One of two wheels on the short driven axle of a toy robot; a soft tyre goes on it. Distances run outward from the axle's middle.
- Axle seat: knurled, 2.5 mm in diameter, from a shoulder at 2.6 mm out to 7.8 mm. The wheel is pressed on from outside and turns with it.
- Tyre: 3 mm wide, centred at 6.2 mm, with a bore of 11.4 mm and a groove 0.5 mm deep round the middle of it. It must neither slip nor walk off.
- A bevel gear turns over the axle's middle. It is 8.7 mm across, and its lowest point is 2.6 mm above the axle's centre.
- The axle's bearing begins at 8.65 mm, and the axle may shift 0.15 mm.
- Load: 32 N from above for ten seconds; about 6 mN m of drive at the tyre.
- 100,000 a year.

The tyre has to be stretched to grip, so the rim is 12 mm across, 5% over the tyre's bore. A ridge 0.5 mm high round its middle fits the tyre's groove and keeps it from walking off sideways.

I mould the wheel in acetal, stiff enough to hold a press fit. Its bore of 2.46 mm runs the full length of the seat, with a lead-in at the shoulder end, where the axle enters.

The bevel gear shapes the inner side. The rim and web start at 4.7 mm, 0.35 mm clear of the gear's edge. Only a slim hub of 4.6 mm diameter goes on to the shoulder, passing 0.3 mm under the gear.

On the outer side the wheel is dished to a 1.3 mm web. A 5 mm hub ends at 7.9 mm. With the axle shifted fully, 0.6 mm remains to the bearing, room for the stub that the mould's gate leaves.

CAD program (OpenSCAD, mm):

```openscad
// Drive wheel.

$fn = 96;

DRAFT = 1;
PRESS_FIT = 0.04;           // of a gear or wheel on its knurl
TYRE_BORE = 12;             // when stretched on the rim: the rim's diameter
TYRE_WIDTH = 3;
TRACK = 12.4;               // between the middles of the two tyres
KNURL_D = 2.5;
BEVEL_TOE = 2.6;            // the axle's shoulder, from the axle's middle
GEAR_WEB = 1.3;
END_FLOAT = 0.2;
WHEEL_HUB = (TRACK + TYRE_WIDTH) / 2 + END_FLOAT;
HUB_D = 4.6;
eps = 0.01;

inner = (TRACK - TYRE_WIDTH) / 2;
middle = TRACK / 2;
outer = (TRACK + TYRE_WIDTH) / 2;
rim = TYRE_BORE / 2;

// A bore with a lead-in at the end by which its shaft enters.
module gear_bore(diameter, mouth, end) {
    lead = 0.3;
    r = diameter / 2 + 0.25;
    translate([0, 0, mouth - 1])
        cylinder(d = diameter, h = end - mouth + 2);
    translate([0, 0, mouth - eps])
        cylinder(r1 = r, r2 = r - lead - eps, h = lead + eps);
}

module wheel() {
    difference() {
        rotate_extrude()
            polygon([
                // hub
                [0, BEVEL_TOE],
                [HUB_D / 2 - (inner - BEVEL_TOE) * tan(DRAFT), BEVEL_TOE],
                [HUB_D / 2, inner],
                // rim
                [rim - 0.02, inner],
                [rim, middle - 0.8],
                [rim + 0.5, middle],
                [rim, middle + 0.8],
                [rim - 0.02, outer],
                [rim - 1.1, outer],
                // web and outer hub
                [rim - 1.2, inner + GEAR_WEB],
                [2.6, inner + GEAR_WEB],
                [2.5, WHEEL_HUB],
                [0, WHEEL_HUB]
            ]);
        gear_bore(KNURL_D - PRESS_FIT, BEVEL_TOE, WHEEL_HUB);
    }
}

wheel();
```
